Closes the starboard pontoon of a pool skimmer and keeps its gears dry. 10,000 a year. x outboard from the craft's centre line, y forward, z up from the keel, in mm.

- Opening, corners before rounding: (153.1, −266.8), (211.6, −266.8), (234.3, 301.4), (184.3, 251.4), (153.1, 248). A soft seal lies on a shelf at z 98 and is to be squeezed to 2.
- Screw towers, 14.8 across at the top, rise to z 144 at (188, −204), (191, −42), (194, 62). The deck clamps down over them, and its wall presses on the lid's outer edge only, from y −216 to 227; beyond that it is cut away for a wheel and a lens.
- A fourth deck screw comes up at (168, 258), through a ledge just forward of the opening. The ledge's floor is at z 98.8, and the rim beside it is as low.
- Gears and motor reach z 118 within x 157 to 206, y 90 to 242.
- A driven 6 mm spindle passes up at (212, 246); its wheel starts at z 129 and may take 100 N sideways.
- An idle wheel's spindle stands at (193.5, −248), shoulder at z 108.
- A mitre gear on the axle at y 214.5, z 89 must stay at x 178.9 to 191.6 within 0.4.
- One 2.6 mm lead leaves. The air inside heats and cools.

The gears stand higher than the rim, so a flat plate will not do. I mould a 2 mm plate in ASA with a hood whose roof is at z 120 inside, 2 mm above the gears. Socks of the same wall cover the three towers, and the deck's screws clamp them 42 mm above the rim. A tab at the bow reaches over the ledge to the fourth screw.

The deck's wall holds only the outer edge down. At the stern, where that wall is cut away, two ribs 11 mm deep under the plate stiffen it. Gussets from the two forward socks to the hood brace the inner edge against the seal.

At the front spindle a short tower holds a lip seal from below and a bush from above, right under the wheel, which keeps the overhang short. The idle wheel gets a blind bush seat, so nothing there can leak. A slotted box hangs from the hood and straddles the axle; its walls leave the mitre gear 0.14 mm a side where they touch it. The lid can itself shift 0.25 mm in the opening, so the gear can stray 0.39 mm, just inside the 0.4 allowed; a gap of 0.27 mm would let it stray 0.52. A 12 mm hole takes the lead's grommet, and a 3 mm hole takes a membrane vent, so cooling air does not suck water past the seals.

CAD program (CadQuery, mm):

```python
"""Starboard lid."""

import math
import cadquery as cq

SEAM = 102                                  # deck meets pontoons
SIDE_X, SIDE_FLARE = 223.5, 0.04            # half beam at the seam amidships, and its growth toward the bow
STERN_Y, BOW_Y = -268.5, 270
STERN_R, BOW_R = 12, 23
RIB = 1.3
FRONT_WHEEL, REAR_WHEEL = (212, 246, 129), (193.5, -248, 109)  # axis, underside
VENT_HOLE = 3
INNER_X = 152
INNER_DRAFT = 1
OUTER_DRAFT = 5
AFT_DRAFT = 3
TUB_WALL = 2.8
LEDGE_Z = 96
TOWERS, TOWER_TOP, TOWER_BORE, TOWER_DRAFT, LEDGE_SCREW, HULL_BOSS = [(188, -204), (191, -42), (194, 62)], 144, 10.4, 1.05, (168, 258), 8.6
RIB_FOOT = 149
LIP = 1.1
LID_PLAY = 0.25
LID_WALL = 2
HOOD, HOOD_TOP, HOOD_DRAFT = (153.8, 210.5, -212.5, 245), 122, 2
STERN_RIBS = (176, 204)
LID_GROMMET = (165.5, 12)
LID_VENT = (197, 25)
GUIDE_H = 12
GUSSET_X, GUSSET_TOP = 157.5, TOWER_TOP     # toe on the hood, and top at the sock
LID_Z, CAP_TOP = SEAM - LID_WALL, TOWER_TOP + LID_WALL
AXLE_Z, FRONT_AXLE_Y = 89, 214.5
SHAFT_D = 6
LIP_SEAL = (12, 4)
LAND = 7
MODULE = 1.25
PINION_Z = 18
GEAR_Z = 44
IDLER_Z = 36
BEVEL_TOE = 8.3
BEVEL_BACK = 21
BEVEL_R = 13.2
PADDLE_BUSH, SPINDLE_BUSH = (6.2, 9, 11, 1, 6.1), (5, 7.5, 10.5, 1.2, 7.7)  # bore, seat, flange, its thickness, length
MOTOR_OFFSET = MODULE * (PINION_Z + GEAR_Z) / 2
IDLER_X = FRONT_WHEEL[0] - math.sqrt((MODULE * (PINION_Z + IDLER_Z) / 2) ** 2 - (FRONT_WHEEL[1] - FRONT_AXLE_Y) ** 2)
REAR_SPINDLE_Z = REAR_WHEEL[2] - 1
BEARING_TOP = FRONT_WHEEL[2] - 0.1          # of the front spindle's bush in the lid
GLAND_Z = BEARING_TOP - PADDLE_BUSH[4] - 0.3
GROMMET_U = -73


def tan(degrees):
    return math.tan(math.radians(degrees))


def side_x(y):
    return SIDE_X + SIDE_FLARE * y


def inner_x(z):
    return INNER_X + tan(INNER_DRAFT) * (SEAM - z)


def outline(corners, plane="XY", offset=0):
    """A closed wire through corners (u, v) or (u, v, radius)."""
    points, runs = [cq.Vector(*c[:2]) for c in corners], []
    for k, (p, c) in enumerate(zip(points, corners)):
        run = [p]
        if len(c) > 2 and c[2]:
            a, b = (points[k - 1] - p).normalized(), (points[(k + 1) % len(points)] - p).normalized()
            half = a.getAngle(b) / 2
            run = [p + a * (c[2] / math.tan(half)), p + (a + b).normalized() * (c[2] / math.sin(half) - c[2]), p + b * (c[2] / math.tan(half))]
        runs.append([(q.x, q.y) for q in run])
    wire = cq.Workplane(plane).workplane(offset=offset).moveTo(*runs[0][-1])
    for run in runs[1:] + runs[:1]:
        wire = wire.lineTo(*run[0])
        if len(run) == 3:
            wire = wire.threePointArc(run[1], run[2])
    return wire.close()


def inset(corners, by):
    """Counter-clockwise corners moved inward by one distance."""
    moved = []
    for k, c in enumerate(corners):
        p = cq.Vector(*c[:2])
        a, b = (p - cq.Vector(*corners[k - 1][:2])).normalized(), (cq.Vector(*corners[(k + 1) % len(corners)][:2]) - p).normalized()
        turn = a.cross(b).z
        q = p + (b - a) * (by / turn)
        radius = max(c[2] - math.copysign(1, turn) * by, 0.3) if len(c) > 2 and c[2] else 0
        moved.append((q.x, q.y, radius))
    return moved


def rect(u0, u1, v0, v1, radius=0):
    return [(u0, v0, radius), (u1, v0, radius), (u1, v1, radius), (u0, v1, radius)]


def symmetric(half):
    return half + [(-c[0], *c[1:]) for c in half[::-1]]


def drafted(corners, start, end, draft=0, plane="XY"):
    """A prism that has the outline at start, and narrows toward end by the draft angle."""
    if draft < 0:  # drawn at its wide end
        corners = inset(corners, tan(draft) * abs(end - start))
        start, end, draft = end, start, -draft
    return outline(corners, plane, start).extrude(end - start, taper=draft)


def post(at, d, start, end, draft=0):
    """A round boss or hole that has the diameter d at start, and narrows toward end."""
    base, way, height = cq.Vector(at[0], at[1], start), cq.Vector(0, 0, math.copysign(1, end - start)), abs(end - start)
    if draft:
        return cq.Solid.makeCone(d / 2, d / 2 - tan(draft) * height, height, base, way)
    return cq.Solid.makeCylinder(d / 2, height, base, way)


def rib(a, b, tip, root):
    """A rib from a to b, thickening from its tip to its root."""
    a, b = cq.Vector(a), cq.Vector(b)
    along = b - a
    return drafted(rect(0, along.Length, -RIB / 2, RIB / 2), tip, root, -0.55, cq.Plane(origin=a, xDir=along, normal=(0, 0, 1)))


def polar(radius, degrees):
    return cq.Vector(radius * math.cos(math.radians(degrees)), radius * math.sin(math.radians(degrees)), 0)


def tub_plan(z, t):
    """The starboard pontoon's outline at height z, t inside the skin: its nose flares inward to funnel the surface."""
    drop = SEAM - z
    lean, aft, fore = tan(OUTER_DRAFT) * drop, STERN_Y + 0.5 + tan(AFT_DRAFT) * drop, BOW_Y - 0.5 - 0.02 * drop - 0.0013 * drop ** 2
    radius = BOW_R - 0.5 * lean
    flare = fore - side_x(fore - radius) + lean + radius * math.sqrt(2)  # y - x along the flare
    tip, step = (flare + SIDE_X - lean) / (1 - SIDE_FLARE), fore - 17
    return inset([(inner_x(z), aft, 8), (side_x(aft) - lean, aft, STERN_R), (tip - flare, tip, radius), (step - flare, step, 12), (inner_x(z), step - 3.5, 6)], t)


def tower(at, grow, bottom, top):
    """The bore of a screw tower, grown outward."""
    return post(at, TOWER_BORE + 2 * grow + 2 * tan(TOWER_DRAFT) * (TOWER_TOP - bottom), bottom, top, TOWER_DRAFT)


def hood(t):
    """What stands on the lid's plate, t inside its skin: the hood over pod and gears, and a sock on each tower."""
    foot = LID_Z + 1 - t
    shell = drafted(inset(rect(*HOOD, 5), t), foot, HOOD_TOP - t, HOOD_DRAFT).faces(">Z").edges().fillet(3 - t)
    for at in TOWERS:
        shell = shell.union(tower(at, 2.5 + LID_WALL - t, foot, CAP_TOP - t))
    return shell


def bevel_fork():
    """A box that hangs from the hood and straddles the axle. It holds the mitre gear at its distance from the idler, wherever the paddle floats."""
    # gaps at the box's mouth: the draft narrows both to 0.14 where the gear touches, since the lid itself shifts by LID_PLAY
    back, toe, half, tip = IDLER_X - BEVEL_BACK - 0.22, IDLER_X - BEVEL_TOE + 0.27, BEVEL_R + 1.6, AXLE_Z - 4
    room, slot = rect(back, toe, FRONT_AXLE_Y - half, FRONT_AXLE_Y + half), SHAFT_D / 2 + 0.5
    arch = symmetric([(slot + 0.8, tip - 0.5), (slot, tip + 1.5), (slot - 0.1, AXLE_Z + slot - 0.1, slot - 0.3)])
    way = drafted([(FRONT_AXLE_Y + y, *more) for y, *more in arch], back - 4, toe + 4, 0, "YZ")
    return (
        drafted(inset(room, -1.7), tip, HOOD_TOP - 1, -0.55)
        .cut(drafted(room, tip, HOOD_TOP, 0.55))
        .cut(drafted(inset(room, -0.8), tip, tip + 2, 25))
        .cut(way)
    )


def spindle_bore():
    """In the lid's front tower: the seat of the lip seal from below, and of the bush from above."""
    seal, seat, top = LIP_SEAL[0] / 2, PADDLE_BUSH[1] / 2, BEARING_TOP - PADDLE_BUSH[3]
    mouth = GLAND_Z - LIP_SEAL[1] - 0.3
    steps = [(0, LID_Z - 1), (seal + 0.6, LID_Z - 1), (seal + 0.35, mouth - 0.6), (seal, mouth), (seal, GLAND_Z), (seat, GLAND_Z), (seat, top - 0.6), (seat + 0.35, top), (0, top)]
    return cq.Workplane("XZ", origin=(*FRONT_WHEEL[:2], 0)).polyline(steps).close().revolve(360, (0, 0, 0), (0, 1, 0))


def socket_bore():
    """The blind seat of the rear spindle's lower bush."""
    top = REAR_SPINDLE_Z - SPINDLE_BUSH[3]
    seat = cq.Workplane(obj=post(REAR_WHEEL, SPINDLE_BUSH[1], top, top - LAND - 0.3))
    return seat.union(post(REAR_WHEEL, SPINDLE_BUSH[1] + 0.7, top, top - 0.6, 30))


def sock_gusset(at):
    """Braces the hood against a sock, and so holds the lid's inner edge down on its gasket."""
    x, y = at[0] - TOWER_BORE / 2 - 2.5 - LID_WALL, at[1]
    slope = [(GUSSET_X, HOOD_TOP - 1), (at[0], HOOD_TOP - 1), (at[0], GUSSET_TOP), (x, GUSSET_TOP), (GUSSET_X + 0.1, HOOD_TOP + 1)]
    return rib((HOOD[0], y), at, GUSSET_TOP, HOOD_TOP - 1).intersect(drafted(slope, -y - 3, -y + 3, 0, "XZ"))


def pontoon_lid():
    """The deck's wall bears on the lid's outer edge, and the hull screws clamp its socks and its tab."""
    (x, y), socket = LEDGE_SCREW, REAR_SPINDLE_Z - SPINDLE_BUSH[3]
    above = [post(FRONT_WHEEL, LIP_SEAL[0] + 4, BEARING_TOP - PADDLE_BUSH[3], LID_Z + 1, -1), post(REAR_WHEEL, SPINDLE_BUSH[1] + 4.4, socket, LID_Z + 1, -1)]
    for at in TOWERS:  # fins that lead the deck's bosses home before the idle wheel's spindle enters its upper bush, in the deck
        for a in range(45, 360, 90):
            fin = rib(cq.Vector(at) + polar(3, a), cq.Vector(at) + polar(9, a), CAP_TOP + GUIDE_H, CAP_TOP - 0.5)
            fin = fin.cut(post(at, HULL_BOSS + 0.3, CAP_TOP, RIB_FOOT, -1))
            above.append(fin.cut(post(at, HULL_BOSS + 0.4, RIB_FOOT, CAP_TOP + GUIDE_H + 1, -18)))
    above += [sock_gusset(at) for at in TOWERS[1:]]

    below = [bevel_fork(), post(LEDGE_SCREW, HULL_BOSS, LID_Z + 1, LEDGE_Z + TUB_WALL, 1), post(REAR_WHEEL, SPINDLE_BUSH[1] + 4.4, LID_Z + 1, socket - LAND - 2.3, 1)]
    for u in STERN_RIBS:
        stern_rib = rib((u, STERN_Y + 10), (u, TOWERS[0][1] + 7), AXLE_Z, HOOD_TOP - 1)
        below.append(stern_rib.cut(drafted(rect(u - 2, u + 2, STERN_Y, HOOD[2] + 1.4), LID_Z + 1, HOOD_TOP)))
    below.append(rib(*((u, REAR_WHEEL[1]) for u in STERN_RIBS), AXLE_Z + 4, LID_Z + 1))

    room = hood(LID_WALL).cut(post(FRONT_WHEEL, LIP_SEAL[0] + 5.4, HOOD_TOP, LID_Z, 0.6))
    for at in TOWERS[1:]:
        hood_rib = rib((HOOD[0], at[1]), (HOOD[1], at[1]), LID_Z, HOOD_TOP)
        room = room.cut(hood_rib.cut(tower(at, 2.5, LID_Z - 1, HOOD_TOP)).cut(post(at, 22, LID_Z, LID_Z + 8, 20)))

    grommet_at = (LID_GROMMET[0], FRONT_AXLE_Y - MOTOR_OFFSET + GROMMET_U)
    holes = [spindle_bore(), socket_bore(), post(grommet_at, LID_GROMMET[1], HOOD_TOP - 3, HOOD_TOP + 1), post(LID_VENT, VENT_HOLE, HOOD_TOP - 3, HOOD_TOP + 1)]
    holes += [post(at, 4.5, TOWER_TOP - 1, CAP_TOP) for at in TOWERS] + [post(LEDGE_SCREW, 4.5, LEDGE_Z, SEAM + 1)]

    lid = drafted(tub_plan(LID_Z, LIP + LID_PLAY), LID_Z, SEAM)
    lid = lid.union(drafted(rect(x - 6, x + 6, y - 14, y + 6, 5.9), LID_Z, SEAM)).union(hood(0))
    for part in above:
        lid = lid.union(part)
    lid = lid.cut(room)
    for part in below:
        lid = lid.union(part)
    for hole in holes:
        lid = lid.cut(hole)
    return lid


result = pontoon_lid()
```
